You have the face side of a toy cat's head, ears included. No screw may show from the front. Datum on the neck axis: X left, Y up, Z forward.

The rear shell meets it at Z 0 with this outline: 101.6 wide between side flats, crown at Y 50.5, ear tips at 67, flat foot at −38.5. Half holes at that seam take the neck, 24 across, and a side disc's neck on each side, 11.6 radius, at Y 0, Z 3.

A dark visor fills an opening 82 wide from Y −24 to 39, glued from inside. A frame behind it is screwed on at (±27, −27) and (0, 43.6), seats at Z 12; it ties this shell to the rear one. Each ear shows a glowing triangular outline, 1.9 wide, with corners at (47.9, 26.4), (38.2, 64.3), (21.4, 48.6), lit by a 3 mm lamp at (35, 38, 0.5). A child pulls an ear with 90 N. Indoors, 100,000 a year.

White ABS suits this shell: it moulds cleanly with a good surface, takes glue and reflects the lamp's light inside the ears. Walls are mostly 2 mm, and everything draws along Z. The gate goes under the chin.

The frame's three screws enter 5.4 mm blind bosses from behind, so the face stays clean. The visor's opening is 0.1 mm larger all round than the visor's nominal outline. The visor narrows forward by its 0.7° draft, so the gap at the face is about 0.2 mm, and 0.3 mm at the lower edge.

The glowing outline is the hard part, because a full ring of light would cut the ear's middle loose. The groove is 1 mm deep for the insert and then open to the lamp, except at three bridges, each 2 mm wide and about 1 mm thick. If all 90 N pulled the middle outward, 30 N x 0.8 mm would bend each to 72 MPa, too much for ABS alone. The glued insert must share it, which wants testing. A notched rib at each ear's root holds the lamp pointing up into the hollow. The small raised cross on each ear is decoration.

The model, in build123d:

```python
"""Front head shell."""

import math
from bisect import bisect
from functools import cache
from itertools import accumulate
from build123d import *

DRAFT, BOSS_DRAFT = 1, 0.7  # degrees
WALL = 2  # the head's walls
THIN = 1.6  # sets the ears' side walls, which come out at 2 or a little more
PILOT_D = 2.1
BOSS_D = 5.4
HEAD_X, CROWN, CHIN, FACE, NAPE, HEAD_FULL = 53, 50.5, 44, 51, 45, 2.3
HEAD_SIDE, HEAD_FOOT = 50.8, 38.5  # flats under the side discs and at the neck
VISOR = (41, 10, 39, -24, 2.25, 3)  # half width, widest at, top, bottom, fullness above and below
EAR = [(50.4, 17), (48.3, 44), (41.4, 64), (38.4, 67), (34.8, 65.4), (25.2, 56.6), (14.5, 44), (24, 22)]  # outer edge, tip, inner edge, root
EAR_FACE, EAR_LEAN = (22, 49, 9.6), (0.19, 0.17)  # a point of the ear's face, and its slopes
EAR_ROOT, EAR_DEEP = (34, 33), 27
INSERT = [(47.9, 26.4), (45.3, 47), (38.2, 64.3), (29.4, 57.4), (21.4, 48.6), (36.5, 41.3)]  # corners and the middles of its three arcs
CROSS_AT, CROSS_L, CROSS_W, CROSS_TURN = (35.7, 51), 9, 1.9, 24
INSERT_BAND, CROSS_H = 1.9, 0.3
EAR_LED, INSERT_SEAT, INSERT_LEDGE, EAR_BRIDGE = (35, 38, 0.5), 1, 0.3, 2
DISC_AHEAD = 3
DISC_NECK = [(0, 0, 11.6), (-12, 0, 1.2)]
NECK_R = 12
FRAME_Z = 12
FRAME_SCREWS = [(-27, -27, 21), (27, -27, 21), (0, 43.6, 19)]  # x, y, end of the pilot hole


def tan(angle):
    return math.tan(math.radians(angle))


def peg(at, tip, root, r, draft=DRAFT):
    """A round boss or core pin along Z: radius r at its tip, wider toward its root."""
    plane, long = Plane((*at[:2], tip), z_dir=(0, 0, root - tip)), abs(root - tip)
    return Solid.make_cone(r, r + long * tan(draft), long, plane) if draft else Solid.make_cylinder(r, long, plane)


def pin(at, z0, z1, d):
    return peg(at, z0, z1, d / 2, 0)


def block(x0, x1, y0, y1, z0, z1):
    return Solid.make_box(abs(x1 - x0), abs(y1 - y0), abs(z1 - z0), Plane((min(x0, x1), min(y0, y1), min(z0, z1))))


def outline(corners, grow=0, z=0):
    """A closed line drawn anticlockwise round circles (x, y, r); a negative r is a hollow corner."""
    corners, lines = [(Vector(x, y, z), r + grow) for x, y, r in corners], []
    for (a, ra), (b, rb) in zip(corners, corners[1:] + corners[:1]):
        way = math.atan2((b - a).Y, (b - a).X) - math.acos((ra - rb) / (b - a).length)
        out = Vector(math.cos(way), math.sin(way))
        lines.append((a + out * ra, b + out * rb))
    edges = []
    for (p, q), (r, _) in zip(lines, lines[1:] + lines[:1]):
        edges += [Edge.make_line(p, q), Edge.make_tangent_arc(q, (q - p).normalized(), r)]
    return Wire(edges)


def pad(corners, tip, root, grow=0, draft=DRAFT):
    """A drafted prism along Z: the outline at its tip, wider toward its root."""
    if not draft:
        return Solid.extrude(Face(outline(corners, grow, tip)), (0, 0, root - tip))
    return Solid.make_loft([outline(corners, grow, tip), outline(corners, grow + abs(root - tip) * tan(draft), root)], True)


def oblong(x0, x1, y0, y1, r=1):
    return [(x0 + r, y0 + r, r), (x1 - r, y0 + r, r), (x1 - r, y1 - r, r), (x0 + r, y1 - r, r)]


def centred(width, length, r=1, at=(0, 0)):
    return oblong(at[0] - width / 2, at[0] + width / 2, at[1] - length / 2, at[1] + length / 2, r)


def frustum(x0, x1, y0, y1, side, draft=DRAFT, high=80):
    """A box that has these sides at Z = 0 and narrows toward that side of it; it trims drafted flats on a shell."""
    rims = [(z * side, z * tan(draft)) for z in (-20, high)]
    return Solid.make_loft([Wire.make_polygon([(x0 + d, y0 + d, z), (x1 - d, y0 + d, z), (x1 - d, y1 - d, z), (x0 + d, y1 - d, z)]) for z, d in rims], True)


def boss(at, face, way, d=BOSS_D):
    return peg(at, face, face + way * 60, d / 2, BOSS_DRAFT)


def pilot(at, face, end, d=PILOT_D):
    """A cored hole, d across at its mouth in the face."""
    return peg(at, face - math.copysign(0.5, end - face), end, d / 2, -BOSS_DRAFT)


def arch(half, high, full, count=12):
    """Evenly spaced points over half a superellipse, leaning in by the draft, and the tangents at its feet."""
    lean, turns = tan(1.5 * DRAFT) * abs(high), [k * math.pi / 300 for k in range(301)]
    rise = [abs(math.sin(t)) ** (2 / full) if 0 < k < 300 else 0 for k, t in enumerate(turns)]
    fine = [Vector((half - lean * r) * math.copysign(abs(math.cos(t)) ** (2 / full), math.cos(t)), high * r) for t, r in zip(turns, rise)]
    run = [0, *accumulate((b - a).length for a, b in zip(fine, fine[1:]))]
    spots = [(bisect(run, s := run[-1] * k / count) - 1, s) for k in range(1, count)]
    points = [fine[0], *(fine[i] + (fine[i + 1] - fine[i]) * ((s - run[i]) / (run[i + 1] - run[i])) for i, s in spots), fine[-1]]
    return points, [Vector(-lean, way * high).normalized() * (run[-1] / count) for way in (1, -1)]


def section(foot, across, half, high, full):
    """A closed arch that stands on the point foot, spans the direction across and rises along Z."""
    points, ways = arch(half, high, full)
    turn = lambda p: Vector(across) * p.X + Vector(0, 0, p.Y)
    points = [Vector(foot) + turn(p) for p in points]
    return Wire([Edge.make_spline(points, [turn(w) for w in ways], parameters=list(range(len(points))), scale=False), Edge.make_line(points[-1], points[0])])


def lofted(*runs):
    """One solid through runs of arches that stand on one plane; two runs that share an arch meet in a crease."""
    walls = [max(Solid.make_loft(run, len(run) == 2).faces(), key=lambda face: face.bounding_box().size.Z * (face.geom_type != GeomType.PLANE)) for run in runs]
    ends = [runs[0][0], runs[-1][-1]]
    level = lambda edges: [edge for edge in edges if abs(edge.position_at(0.5).Z - edge.position_at(0).Z) < 1e-4]
    foot = Wire.combine(level(edge for shape in walls + ends for edge in shape.edges()), 1e-4)[0]
    return Solid(Shell([*walls, *map(Face, ends), Face(foot)])).fix()


def one(shape):
    """The one solid that a boolean leaves."""
    return max(shape.solids(), key=lambda s: s.volume)


def right_hand(piece):
    return piece.mirror(Plane.YZ)


@cache
def skull(side, wall=0):
    """The front (1) or rear (-1) half of the head without its ears; a room runs a little past the seam."""
    points, _ = arch(HEAD_X - wall, CROWN, HEAD_FULL, 46)
    past, sections = wall / 2, []
    for p in points[2::3]:
        size = p.Y / CROWN
        sections.append(section((p.X, (CROWN - CHIN) / 2 * size, -side * past), (0, 1, 0), ((CROWN + CHIN) / 2 - wall) * size,
                                side * (((FACE if side > 0 else NAPE) - wall) * size + past), 2))
    return lofted(sections)


def ear_line(wall, z, size=1):
    """The left ear's outline, at least wall inside its edge, shrunk toward its root by size."""
    middle, root = sum((Vector(*EAR[k]) for k in (0, 3, 6)), Vector()) / 3, Vector(*EAR_ROOT)
    inset = [middle + (Vector(*p) - middle) * (1 - wall / 11) for p in EAR]
    *edge, foot = [root + (p - root) * size + Vector(0, 0, z) for p in inset]
    return Wire([Edge.make_spline(edge), Edge.make_line(edge[-1], foot), Edge.make_line(foot, edge[0])])


def ear_plane(depth=0):
    """The plane of the left ear's face, or one that lies depth behind it."""
    return Plane((*EAR_FACE[:2], EAR_FACE[2] - depth), x_dir=(1, 0, -EAR_LEAN[0]), z_dir=(*EAR_LEAN, 1))


def ear_slab(front, back):
    return ear_plane(front) * block(-90, 90, -90, 90, (front - back) * ear_plane().z_dir.Z, 0)


@cache
def head_skin(side, wall=0):
    """Half of the head with its ears and flats."""
    thin = wall * THIN / WALL
    if side > 0:
        ear = one(Solid.make_loft([ear_line(thin, -wall / 2), ear_line(thin, 20, 0.94)], True) & ear_slab(wall, 40))
    else:
        steps = [k / 6 for k in range(7)]
        ear = Solid.make_loft([ear_line(thin, wall / 2 - (EAR_DEEP - wall) * t, 1 - 0.12 * t - 0.7 * t * t) for t in steps])
    flats = frustum(wall - HEAD_SIDE, HEAD_SIDE - wall, wall - HEAD_FOOT, 90, side)
    return one(skull(side, wall).fuse(ear, right_hand(ear)) & flats)


def visor_points(grow):
    half, widest, top, bottom, *full = VISOR
    above, below = arch(half + grow, top - widest + grow, full[0])[0], arch(half + grow, bottom - widest - grow, full[1])[0]
    return [p + Vector(0, widest) for p in above + below[-2:0:-1]]


def ruled(*outlines):
    return Solid.make_loft([Wire([Edge.make_spline(points, periodic=True, parameters=list(range(len(points) + 1)))]) for points in outlines], True)


def visor_prism(grow=0, draft=0):
    return ruled(*([p + Vector(0, 0, z) for p in visor_points(grow - (z - FACE / 2) * tan(draft))] for z in (FRAME_Z + 2, FACE + 5)))


def insert_prism(inset=0):
    """The left ear insert's outline, inset from its edge, drawn out along Z."""
    p = [Vector(*q, -10) for q in INSERT + INSERT[:1]]
    line = Wire([Edge.make_three_point_arc(*p[k:k + 3]) for k in (0, 2, 4)])
    face = Face(line.offset_2d(-inset, Kind.INTERSECTION) if inset else line)
    return Solid.extrude(face.fillet_2d(max(0.7 - inset, 0.4), face.vertices()), (0, 0, 40))


def ear_openings():
    """The groove for the left ear's glowing outline. It is open to the lamp, but for three bridges that carry the unlit middle."""
    middle = insert_prism(INSERT_BAND)
    bridges = [pad([(*CROSS_AT, EAR_BRIDGE / 2), (*(1.4 * b - 0.4 * a for a, b in zip(CROSS_AT, at)), EAR_BRIDGE / 2)], -10, 30, 0, 0) for at in INSERT[1::2]]
    return [one((insert_prism() & ear_slab(-1, INSERT_SEAT)).cut(middle)), *(insert_prism(INSERT_LEDGE) & ear_slab(0, WALL + 0.3)).cut(middle, *bridges).solids()]


def ear_cross():
    bars = [Pos(*CROSS_AT) * Rot(0, 0, CROSS_TURN + turn) * pad(centred(CROSS_L, CROSS_W, 0.6), -5, 20, 0, 0) for turn in (0, 90)]
    return one(bars[0].fuse(bars[1]) & ear_slab(-CROSS_H, 0.5))


def led_cradle():
    """A notched rib at the ear's root; the LED shines up into the white hollow behind the outline."""
    x, y, z = EAR_LED
    rib = pad(oblong(x - 3, x + 3, y + 1.1, y + 2.7, 0.4), z - 1.5, 12, 0, BOSS_DRAFT).cut(ear_slab(-20, WALL / 2))
    return one(rib.cut(Plane((x, y, z), x_dir=(0, 0, -1), z_dir=(0, 1, 0)) * pad([(0, 0, 1.53), (3, 0, 1.7)], 0, 5, 0, 0)))


def seam_notches(side):
    """Half holes for the neck post and the two side discs."""
    line = DISC_NECK if side < 0 else [DISC_NECK[0], (-10, 0, DISC_NECK[0][2] + 0.2)]
    disc = Pos(0, 0, DISC_AHEAD) * Rot(0, -90, 0) * pad(line, HEAD_SIDE - 4, HEAD_SIDE + 4, 0.15, 0)
    return [disc, right_hand(disc), Rot(90, 0, 0) * pin((0, 0), HEAD_FOOT - 4, HEAD_FOOT + 2, 2 * NECK_R + 0.3)]


both_ears = lambda *features: [*features, *map(right_hand, features)]
with BuildPart() as shell:
    add(head_skin(1))
    add(head_skin(1, WALL).cut(*(boss(at, FRAME_Z, 1) for at in FRAME_SCREWS)), mode=Mode.SUBTRACT)
    add([visor_prism(0.1), *seam_notches(1), *(pilot(at, FRAME_Z, at[2]) for at in FRAME_SCREWS)], mode=Mode.SUBTRACT)
    add(both_ears(ear_cross(), led_cradle()))
    add(both_ears(*ear_openings()), mode=Mode.SUBTRACT)

result = shell.part
```
